The pedestal of a press-mounted robot has two parallel steel sides, 8 mm thick and 114 mm apart inside, between a base and a top plate 478 mm above it. This part closes the pedestal on its far side, where it flares out under a long beam. Taking the base's centre and top face as datum, the sides' far edge starts 189 mm out, curves through 240 mm out at 195 mm up and 403 mm out at 346 mm up, and ends 675 mm out at 440 mm up. A web on the near side stands 188 mm out the other way at the foot. When the robot's cross axis hits its end stop with the carriage at the beam's far end, about 9 kN m twists the pedestal about the vertical. 150 are needed a year, for painted indoor use.

Two sides alone would twist easily; with a web at front and back they make a closed box. Near the foot the box encloses about 122 x 328 = 40,000 mm². A twist of 9 kN m then gives 9,000,000 / (2 x 40,000) = 113 N for each millimetre of wall, or 28 MPa in a 4 mm sheet. That is low for S235, and the sheet still rolls and welds easily.

The web is a plain strip, 114 mm wide, laser-cut and rolled once to an inner radius of 350 mm between two straights. It follows the flare roughly and needs no second curve. At the foot its outer face lies 47 mm inside the sides' edge, which leaves a ledge for the weld fillets.

It stops a fraction of a millimetre short of base and top plate, so it never holds them off the sides. It is welded to the two sides only.

The model, in CadQuery:

```python
"""Far web."""

import math

import cadquery as cq

EZ = cq.Vector(0, 0, 1)
BASE_W = 130
SIDE_T, SIDE_H, WEB_T = 8, 478, 4
FAR_WEB_PATH, FAR_WEB_R = [(140, 0.3), (160, 305), (630, SIDE_H - 2.2)], 350


def folded(path, t, radius, x, width):
    """A sheet along a path of (y, z) with one clockwise bend of this inner radius, extruded from x."""
    start, corner, end = [cq.Vector(*p) for p in path]
    along_a, along_b = (corner - start).normalized(), (end - corner).normalized()
    half_a, half_b = EZ.cross(along_a) * (t / 2), EZ.cross(along_b) * (t / 2)

    # where the bend begins and ends on the middle of the sheet
    setback = (radius + t / 2) * math.tan(along_a.getAngle(along_b) / 2)
    bend_a, bend_b = corner - along_a * setback, corner + along_b * setback

    def yz(point):
        return point.x, point.y

    return (
        cq.Workplane("YZ", origin=(x, 0, 0))
        .moveTo(*yz(start + half_a))
        .lineTo(*yz(bend_a + half_a))
        .tangentArcPoint(yz(bend_b + half_b), relative=False)
        .lineTo(*yz(end + half_b))
        .lineTo(*yz(end - half_b))
        .lineTo(*yz(bend_b - half_b))
        .tangentArcPoint(yz(bend_a - half_a), relative=False)
        .lineTo(*yz(start - half_a))
        .close()
        .extrude(width)
    )


web_w = BASE_W - 2 * SIDE_T
result = folded(FAR_WEB_PATH, WEB_T, FAR_WEB_R, -web_w / 2, web_w)
```
